Two of these hang under a gripper's adapter plate and carry an air cylinder at the top and a tilting bar at the bottom, 60 a year in all. Measured from the middle of the top edge, the adapter plate offers M8 screws at x = ±22, reaching 14 mm down, and seats for 6 mm dowels at x = ±11. Bearing bushes of 12 mm diameter, 14 mm long under their flange, sit at (0, −13) and (15, −160). The bar is 40 mm wide, from x = −20 to 20, with its top 20 mm below the lower bearing; it tilts 45° about that bearing, its edge at negative x rising. A tube connector or a cable clip is held by an M3 screw on the outer face at (25, −98). The lower bearing can be pushed along x with 680 N.

The push of 680 N acts 160 mm below the joint, so the top needs width in that direction. I take 15 mm aluminium plate, 64 mm wide, which sees about 13 MPa through the screw holes. The 15 mm also houses the bush's 14 mm below its flange.

The lower end must let the bar swing. I round it to 17 mm about the bearing, 3 mm inside the bar's top face, and taper the edge from there at 56° from level. The bar reaches only 45°, so the gap opens towards its rising edge.

The outline is milled and both bush seats are reamed to 12 mm. In the top edge are two M8 threads, 17 mm deep, and two dowel holes reamed 0.02 mm under size so the dowels stay in this part. The M3 thread runs right through, so one part number serves on both sides, whichever face is outside.

The part in CadQuery (millimetres):

```python
"""Side plate. Origin in the middle of the top edge. The taper gives the bar room to tilt."""

import math
import cadquery as cq

LEAD_IN = 0.5                                   # chamfer of bores and outer edges
THREAD_LEAD = 0.3                               # chamfer of tapped mouths
PITCH = {3: 0.5, 4: 0.7, 5: 0.8, 8: 1.25, 10: 1.5}
CORE = {3: 2.5, 4: 3.3, 5: 4.2, 8: 6.8, 10: 8.5}
DOWEL_D = 6
DOWEL_L = 16
DOWEL_PRESS = 0.02                              # undersize reamer where a dowel stays
HINGE_X = 15
BUSH_D = 12
SIDE_W = 64
SIDE_T = 15
SIDE_KNEE = 121
PIVOT_DROP = 13
HINGE_DROP = 160
SIDE_SCREW_X, SIDE_DOWEL_X, SIDE_THREAD = 22, 11, 17
Y_SCREW_X, Y_SCREW_DROP = 25, 98
SIDE_TIP_R = SIDE_W / 2 - HINGE_X


def core_depth(d, depth):
    return depth + 2 * PITCH[d]


def pilot(d):
    """The drill before a reamer."""
    return round(d - 0.2, 1)


run, fall = HINGE_X + SIDE_W / 2, HINGE_DROP - SIDE_KNEE
taper = math.atan2(run, fall) - math.asin(SIDE_TIP_R / math.hypot(run, fall))
seats = [(0, -PIVOT_DROP), (HINGE_X, -HINGE_DROP)]

# Plate with its bush bores, all rims chamfered
side = (
    cq.Workplane("XZ", origin=(0, SIDE_T / 2, 0))
    .moveTo(SIDE_W / 2, -HINGE_DROP)
    .lineTo(SIDE_W / 2, 0)
    .lineTo(-SIDE_W / 2, 0)
    .lineTo(-SIDE_W / 2, -SIDE_KNEE)
    .lineTo(HINGE_X - SIDE_TIP_R * math.cos(taper), -HINGE_DROP - SIDE_TIP_R * math.sin(taper))
    .threePointArc((HINGE_X, -HINGE_DROP - SIDE_TIP_R), (SIDE_W / 2, -HINGE_DROP))
    .close()
    .pushPoints(seats)
    .circle(BUSH_D / 2)
    .extrude(SIDE_T)
    .faces("|Y")
    .edges()
    .chamfer(LEAD_IN)
)

# Tapped cross hole, chamfered on the near side
side = (
    side.copyWorkplane(cq.Workplane("XZ", origin=(0, -SIDE_T / 2, 0)))
    .pushPoints([(Y_SCREW_X, -Y_SCREW_DROP)])
    .cskHole(3, 3 + 2 * THREAD_LEAD, 90)
)

# Tapped holes in the top edge, with the core drilled two pitches further
screws = [(-SIDE_SCREW_X, 0), (SIDE_SCREW_X, 0)]
side = (
    side.copyWorkplane(cq.Workplane("XY"))
    .pushPoints(screws)
    .cskHole(8, 8 + 2 * THREAD_LEAD, 90, SIDE_THREAD)
    .pushPoints(screws)
    .hole(CORE[8], core_depth(8, SIDE_THREAD))
)

# Reamed dowel bores in the top edge, with the pilot drilled 1 further
dowels = [(-SIDE_DOWEL_X, 0), (SIDE_DOWEL_X, 0)]
dowel_bore = DOWEL_D - DOWEL_PRESS
side = (
    side.copyWorkplane(cq.Workplane("XY"))
    .pushPoints(dowels)
    .cskHole(dowel_bore, dowel_bore + 2 * LEAD_IN, 90, DOWEL_L / 2)
    .pushPoints(dowels)
    .hole(pilot(dowel_bore), DOWEL_L / 2 + 1)
)

result = side
```
